In this slide the cylinder barrel moves and the rod stands still, tying the piston to the frame. Measure from the frame plate's inner face, against which the rod's end rests.

The piston's seat lies 334 mm away. Beyond that seat the piston has a 12 mm bore, 6 deep, and then an M10 x 1 thread 12 long. Air at 8 bar must not leak through this joint. In between, the rod runs in a bronze bush of 16.03 bore and a bought 16 mm seal, which is slid on over the frame end. At that end an M6 screw draws a steel collar against the rod, reaching 12.4 mm into it, and the fitter needs a way to hold the rod meanwhile.

The rod is pushed with 1005 N and pulled with 844 N. The air may be damp.

Damp air and a running seal call for stainless, and 303 turns well. I start from ground bar, turn both ends close to the collet, mill the flats, and finish the track by centreless grinding to 15.96, which leaves 0.07 of play in the bush.

Thrust is no problem: pinned at both ends, 334 mm of this rod buckles at about 54 kN. The push goes through the shoulder. The pull goes through the thread's relief, 8.4 across, at 844 / 55 = 15 MPa.

A spigot of 11.95 centres the piston. Its groove, 9.6 at the root, squeezes a 1.5 mm O-ring by 20% and closes the leak path along the thread.

The frame end is tapped M6, 15 deep. Two flats, 14 apart and 8 long, take a spanner. They run out at 45 degrees, and the end tapers to 14.5, so that the seal slides over without being cut.

CAD program (CadQuery, mm):

```python
"""Piston rod. z = 0 is the shoulder on which the piston seats."""

import cadquery as cq

STROKE = 300
LENGTH = 2 * STROKE + 124
EDGE = 0.5  # broken edges and lead-ins
PITCH = {4: 0.7, 5: 0.8, 6: 1, 8: 1.25}
SCREW = 6  # plates, caps, rails, jaws and rod
PLATE_T = 16
BASE_L = LENGTH - 2 * PLATE_T
BODY_L = 348
CAP_T = 14
ROD_D, ROD_PLAY = 16, 0.04
SEAT_PLAY = 0.05  # of spigots in their seats
PLUG_IN = 14
PISTON_L = 21
BUMPER_SINK = 1.5
PISTON_CLEAR = 2.5  # to plug and gland at the ends of the stroke
SPIGOT_D, SPIGOT_L, ROD_THREAD, ROD_END_L = 12, 5.5, 10, PISTON_L - 2 * BUMPER_SINK
SPIGOT_GROOVE_AT = 2
SPIGOT_GROOVE_W = 2
SPIGOT_GROOVE_ROOT = 9.6
RELIEF_W, RELIEF_DEEP = 2, 0.8  # behind fine threads
ROD_FLATS, ROD_FLATS_L, ROD_TAP = 14, 8, 15
ROD_LEAD_D, ROD_LEAD_L = 14.5, 2  # the rod seal is slid on over this end
END_GAP = (BASE_L - BODY_L - 2 * CAP_T - STROKE) / 2  # cap to plate at the ends of the stroke
ROD_L = END_GAP + CAP_T + BODY_L - PLUG_IN - PISTON_CLEAR - PISTON_L + BUMPER_SINK


def tapped(plane, d, depth):
    """A blind thread, with two pitches of core hole under it."""
    return plane.cboreHole(d - PITCH[d], d, depth, depth + 2 * PITCH[d])


def half_section(points):
    """The sketch of a turned piece, from (diameter, z) corners."""
    return cq.Workplane("XZ").polyline([(d / 2, z) for d, z in points]).close()


def groove(outer, root, z, width):
    return [(outer, z), (root, z), (root, z + width), (outer, z + width)]


d, spigot, neck = ROD_D - ROD_PLAY, SPIGOT_D - SEAT_PLAY, ROD_THREAD - 2 * RELIEF_DEEP
rod = half_section([
    (0, -ROD_END_L), (neck, -ROD_END_L), (ROD_THREAD, RELIEF_DEEP - ROD_END_L),
    (ROD_THREAD, -SPIGOT_L - RELIEF_W), (neck, -SPIGOT_L - RELIEF_W),
    (neck, -SPIGOT_L), (spigot - 2 * EDGE, -SPIGOT_L), (spigot, EDGE - SPIGOT_L),
    *groove(spigot, SPIGOT_GROOVE_ROOT, -SPIGOT_GROOVE_AT - SPIGOT_GROOVE_W, SPIGOT_GROOVE_W), (spigot, 0),
    (d, 0), (d, ROD_L - ROD_LEAD_L), (ROD_LEAD_D, ROD_L), (0, ROD_L),
]).revolve(360, (0, 0, 0), (0, 1, 0))
rod = tapped(rod.copyWorkplane(cq.Workplane("XY", origin=(0, 0, ROD_L))), SCREW, ROD_TAP)

# spanner flats, which run out at 45 degrees for the seal's sake
x, z = ROD_FLATS / 2, ROD_L - ROD_FLATS_L
flat = (
    cq.Workplane("XZ")
    .polyline([(x, ROD_L), (x, z), (ROD_D, z - ROD_D + x), (ROD_D, ROD_L)])
    .close()
    .extrude(ROD_D, both=True)
)
rod = rod.cut(flat).cut(flat.mirror("YZ"))

result = rod
```
